Behind the left post of a bottle filler's portal, this part closes a carriage of four wheels and passes the lift of a lead nut to the beam, which must always descend by its own weight alone. From the post's centre line (x inward) and the wheels' mid-height, M5 wheel bolts stand at x = ±20.35, z = ±38 mm, the outer pair with 7 mm eccentric spigots of 0.6 mm throw, and the wheel spacers end 13.5 mm behind the centre; the nut's axis is at x = 33.5, 44.5 mm behind the centre, its 22 mm flange topped at z = -64 by a 10.2 mm collar and an upright 5 mm pin 8 mm nearer the post. A driver must reach beam screws with 9.5 mm heads at x = ±22, z = -14 and 6, a motor starts 61 mm outboard and its lead needs tying low on that side, a stalled nut lifts with 310 N, and 60 are needed a year.

A wall for the wheels and a shelf for the nut come from one sheet, laser-cut and folded once. Mild steel, 3 mm and powder coated, is strong enough: at the bend, 310 N x 29.5 mm on a shelf 41 mm wide gives 149 MPa, against a yield of 235.

The shelf lies loose on the flange. Its hole is 12 mm for the 10.2 mm collar, so the nut can float 0.9 mm and the screw's wobble doesn't push the beam. A 5.5 mm slot takes the pin, which keeps the nut from turning and slides if the beam is held up.

The wall is 89 x 110 mm and ends 21 mm short of the motor. The fixed wheels have close 5.3 mm holes. The eccentrics have 7.2 mm holes shifted 0.6 mm along the track, so they adjust both ways. These two holes must be plugged during coating: powder about 0.08 mm thick on their walls would leave the 7 mm spigots only 0.04 mm of play to turn in. Four 11 mm holes pass the beam's screws with their driver, and a 3.4 mm hole low on the outer side takes the lead's tie.

CAD program (build123d, mm):

```python
"""Left nut plate. Stands behind the upright. Its tab lies loose on the lead nut, so that the beam comes down by its weight alone; the slot takes the nut's pin. The origin lies on the wall's front face, 13.5 behind the post's centre; y runs to the rear."""

from build123d import *

CLEAR = {3: 3.4, 4: 4.5, 5: 5.5}  # clearance holes by thread
BORE = {4: 4.3, 5: 5.3}  # ISO 273 fine, in spacers and for the wheel bolts
PLATE = 3
PORTAL_WIDTH = 490
CELL = 20
WHEEL_STACK = 11
WHEEL_OFFSET = 20.35
WHEEL_SPACER, ECCENTRIC_HOLE, ECCENTRIC_THROW = 8, 7.2, 0.6
WHEEL_REACH = WHEEL_STACK / 2 + WHEEL_SPACER  # from a wheel's middle to its plate
UPRIGHT_X = (PORTAL_WIDTH - CELL) / 2
UPRIGHT_Y = CELL / 2
SCREW_X = 201.5
SCREW_Y = 54.5
LIFT_H, LIFT_HEIGHT, Z_WHEELBASE = 164, 110, 76
NUT_PLATE_INNER = 49
NUT_PLATE_OUTER = 40
NUT_TAB_H = 100
NUT_TAB_WIDTH = 41
NUT_BODY_D = 10.2
NUT_CIRCLE = 16
NUT_PIN_SLOT = 5.5
NUT_FLOAT = 0.9
DRIVER_HOLE = 11  # passes a beam screw and its driver
BEAM_H = 160
BEAM_SCREWS = (44, CELL)
MOTOR_TIE_AT = (-268, 113.5)


def grid(dx, dy, x=0, y=0, nx=2, ny=2):
    """Points of a rectangular pattern about (x, y)."""
    return [(x + (i - (nx - 1) / 2) * dx, y + (j - (ny - 1) / 2) * dy) for i in range(nx) for j in range(ny)]


def outline(*corners):
    """A closed outline through corners (x, y) or (x, y, radius)."""
    with BuildSketch() as sketch:
        Polygon(*[c[:2] for c in corners], align=None)
        for x, y, radius in (c for c in corners if len(c) == 3):
            fillet(sketch.vertices().sort_by_distance((x, y, 0))[0], radius)
    return sketch.sketch


def inside_of(corners, t):
    """The line that runs t to the left of the line through corners."""
    points = [Vector(c) for c in corners]
    lefts = [Vector(0, 0, 1).cross((b - a).normalized()) for a, b in zip(points, points[1:])]
    return [tuple(p + (a + b) * (t / (1 + a.dot(b))))[:2] for p, a, b in zip(points, lefts[:1] + lefts, lefts + lefts[-1:])]


def folded(t, *corners, radius=None):
    """Section of a bent sheet that lies to the left of the line through corners."""
    radius, other = radius or t, inside_of(corners, t)
    turns = [(Vector(b) - Vector(a)).cross(Vector(c) - Vector(b)).Z > 0 for a, b, c in zip(corners, corners[1:], corners[2:])]
    near = [corners[0], *[(*c, radius + t * left) for c, left in zip(corners[1:], turns)], corners[-1]]
    far = [other[0], *[(*c, radius + t * (not left)) for c, left in zip(other[1:], turns)], other[-1]]
    return outline(*near, *far[::-1])


def holes(plane, d, points, depth):
    with Locations(plane), Locations(*points):
        Hole(d / 2, depth)


def both(size):
    return -size / 2, size / 2


Z_WHEELS = [(s * WHEEL_OFFSET, z) for s in (1, -1) for z in both(Z_WHEELBASE)]  # on the left upright: inner pair, then the pair on eccentrics
NUT_AT = (UPRIGHT_X - SCREW_X, SCREW_Y - UPRIGHT_Y - WHEEL_REACH)

(low, high), tab, (x, y) = both(LIFT_HEIGHT), NUT_TAB_H - LIFT_H, NUT_AT
with BuildPart() as plate:
    extrude(Plane.XZ * outline((-NUT_PLATE_OUTER, low, 4), (NUT_PLATE_INNER, low), (NUT_PLATE_INNER, high, 4), (-NUT_PLATE_OUTER, high, 4)), -PLATE)
    extrude(Plane.YZ.offset(NUT_PLATE_INNER) * folded(PLATE, (0, low), (0, tab), (y + 14, tab)), -NUT_TAB_WIDTH)
    holes(Plane.XZ, BORE[5], Z_WHEELS[:2], PLATE)
    holes(Plane.XZ, ECCENTRIC_HOLE, [(u, z + ECCENTRIC_THROW) for u, z in Z_WHEELS[2:]], PLATE)
    holes(Plane.XZ, DRIVER_HOLE, grid(*BEAM_SCREWS, y=BEAM_H - LIFT_H), PLATE)
    holes(Plane.XZ, CLEAR[3], [(MOTOR_TIE_AT[0] + UPRIGHT_X, MOTOR_TIE_AT[1] - LIFT_H)], PLATE)  # for the tie of the X motor's lead
    with BuildSketch(Plane.XY.offset(tab)), Locations(NUT_AT):
        Circle(NUT_BODY_D / 2 + NUT_FLOAT)
        with Locations((0, -NUT_CIRCLE / 4 - NUT_FLOAT / 2)):
            SlotCenterToCenter(NUT_CIRCLE / 2 + NUT_FLOAT, NUT_PIN_SLOT, rotation=90)
    extrude(amount=PLATE, mode=Mode.SUBTRACT)

result = plate.part
```
